Inside a hollow robot joint, wires must pass through a motor shaft that spins at 3030 rpm, while an encoder at the rear reads the slow output. One part does both: it turns with the output at up to 180°/s. Positions run along the axis from the joint's mounting seat, positive toward the output. The output flange has a 25.06 mm glue pocket from 43 to 48 mm, with a stop at its end. A 25 × 32 × 4 mm bearing sits at −58.2 to −54.2, and an encoder ring of 25 mm bore, held by an M2 set screw, at −69.1 to −65.4. The motor shaft's bore is 27 mm. Wires and plugs need 21 mm clear inside a nylon lining 0.5 mm thick. Make 100 a year.

Almost no torque acts here, so the fits and the room for wires decide the sizes. The lining needs a 22 mm bore and the bearing a 25 mm seat, which leaves a wall of about 1.5 mm. Drawn 304 tube of 25.4 mm gives the bore as bought and needs no coating that would change the fit.

The tube is faced to 117.1 mm, from the pocket's stop at 48 to the back of the encoder ring at −69.1. Its outside is ground to 24.98 mm along the whole length. One diameter then serves the glue joint, with 0.04 mm a side for adhesive, and slides through the bearing and encoder ring, so that the output can be drawn out forward. On a plain tube the encoder ring's M2 screw raises a burr, and the bearing leaves only 0.01 mm a side for it to pass. The tube therefore has a flat under that screw, 0.2 mm deep and 3.2 mm long from the rear end. There a burr at the screw's edge can rise about 0.15 mm and still lie below the ground diameter. The flat ends inside the encoder ring, well short of the bearing, and leaves 1.29 mm of wall. The ring is turned until its screw faces the flat, and then fastened.

About 1 mm remains all round inside the spinning shaft. Small 0.3 mm chamfers at both ends help the tube into the bearing and the pocket.

The model, in OpenSCAD:

```openscad
// Wire tube 25.

$fn = 96;
eps = 0.01;

SLIDE_FIT = 0.02;
ENCODER_GAP = 5;
BOARD_T = 1.6;
CODE_RING_W = [4, 3.7];
CODE_GAP = 0.8;
CODE_FLAT = [3.2, 0.2];  // flat under the encoder ring's set screw: length from the rear end, depth

// The sizes of the drive cartridge; z runs from the face that it is seated on toward its output.
gear_l = 37;
flange = 7;
out_t = 5;
stator_l = 26;
brake_l = 16;
tube = 25;
tube_bore = 22;

gear_z = flange + gear_l;
out_z = gear_z + out_t;
can_z = -6 - stator_l;
shield_z = can_z - 10;
brake_z = shield_z - brake_l;
reader_z = brake_z - ENCODER_GAP - BOARD_T;
tail_z = reader_z - CODE_GAP - CODE_RING_W[1];

r = (tube - SLIDE_FIT) / 2;
top_z = out_z - 1;
chamfer = 0.3;

// Ground outside, so that it slides in its tail bearing.
module wire_tube_section() {
    polygon([
        [tube_bore / 2, tail_z],
        [r - chamfer, tail_z],
        [r, tail_z + chamfer],
        [r, top_z - chamfer],
        [r - chamfer, top_z],
        [tube_bore / 2, top_z]
    ]);
}

difference() {
    rotate_extrude() wire_tube_section();

    // The set screw's burr stays below the ground diameter, so that the tube still slides out through its bearing
    translate([-tube / 2, CODE_FLAT[1] - r - 1, tail_z - eps])
        cube([tube, 1, CODE_FLAT[0] + eps]);
}
```
